On a lifting stage, a bracket on the carriage's left side holds up a horizontal plate that carries the table and up to 39 kg of glass.

The datum is the centre line of the carriage's side face (forward positive) and its lower end (up positive).
- The side face is 32 wide and 155 high, with M6 threads at 35, 64, 92 and 121 up and 6 mm locating pins at 9 and 147 up.
- The plate's underside is 174 up. Its M5 screws come down at 36, 91 and 146 forward.
- A fixed gusset stands 14 mm from the side face, along the whole travel.
- At the bottom of travel the floor is 7 mm below the carriage.
- Worst load, with the table at its left end: 750 N down, 240 forward.
- 300 a year. The joint is set once and must stay square.

Only 14 mm is free between carriage and gusset, so the bracket is a flat plate on edge, 12 mm thick, which leaves 2 mm of running gap. The M6 heads must not stand out, and they sink into counterbores.

Seen from the side it is a triangle: 197 mm along the top, 35 mm at the foot, with a 45° edge between. Depth grows toward the carriage as the bending moment does. At the front M5 thread the moment is 750 N × 94 mm, and the 47 mm deep section, less the hole, sees about 23 MPa. That is modest for 6061-T6.

At the carriage the moment is 180 N m. I don't leave that to friction alone: two reamed 6 mm holes, 138 mm apart, take pins that would see 1.5 and 1.3 kN. The top edge has three M5 threads, 12 mm deep.

The outline is laser-cut with an allowance and milled round, so the top edge is square to the pin holes.

The model, in CadQuery:

```python
"""Left knee bracket.

The brief's datum lies at y = 481, z = 226; forward is -Y and up is +Z.
x = 0 is the middle of the plate's thickness, and the carriage bears on the face at x = 6.
"""

import cadquery as cq

PITCH = {3: 0.5, 4: 0.7, 5: 0.8, 6: 1, 8: 1.25}
CLEAR = {3: 3.4, 4: 4.5, 5: 5.5, 6: 6.6, 8: 9}
DOWEL_D = 6  # ISO 2338 m6 in H7

SEAT = 1
BED_Z = 431
BED_THICK = 20
KNEE_T, BED_UNDER = 12, BED_Z + SEAT - BED_THICK
KNEE_Z = BED_UNDER - KNEE_T
KNEE = [(462, 226), (497, 226), (497, KNEE_Z), (300, KNEE_Z), (300, 388)]
KNEE_SIDE = [(481, z) for z in (261, 290, 318, 347)]
KNEE_TOP = [(0, y) for y in (335, 390, 445)]
SIDE_DOWELS = [(481, z) for z in (235, 373)]

outer_face = cq.Workplane("YZ", origin=(-KNEE_T / 2, 0, 0))
top_face = cq.Workplane("XY", origin=(0, 0, KNEE_Z))

result = (
    outer_face.polyline(KNEE).close().extrude(KNEE_T)
    # M6 counterbores
    .copyWorkplane(outer_face)
    .pushPoints(KNEE_SIDE).circle(CLEAR[6] / 2).cutBlind(KNEE_T)
    .pushPoints(KNEE_SIDE).circle(11 / 2).cutBlind(6 + 0.5)
    # side dowels
    .pushPoints(SIDE_DOWELS).circle(DOWEL_D / 2).cutBlind(KNEE_T)
    # blind M5 threads
    .copyWorkplane(top_face)
    .pushPoints(KNEE_TOP).hole(5, 12)
    .pushPoints(KNEE_TOP).hole(round(5 - PITCH[5], 1), 12 + 3 * PITCH[5])
)
```
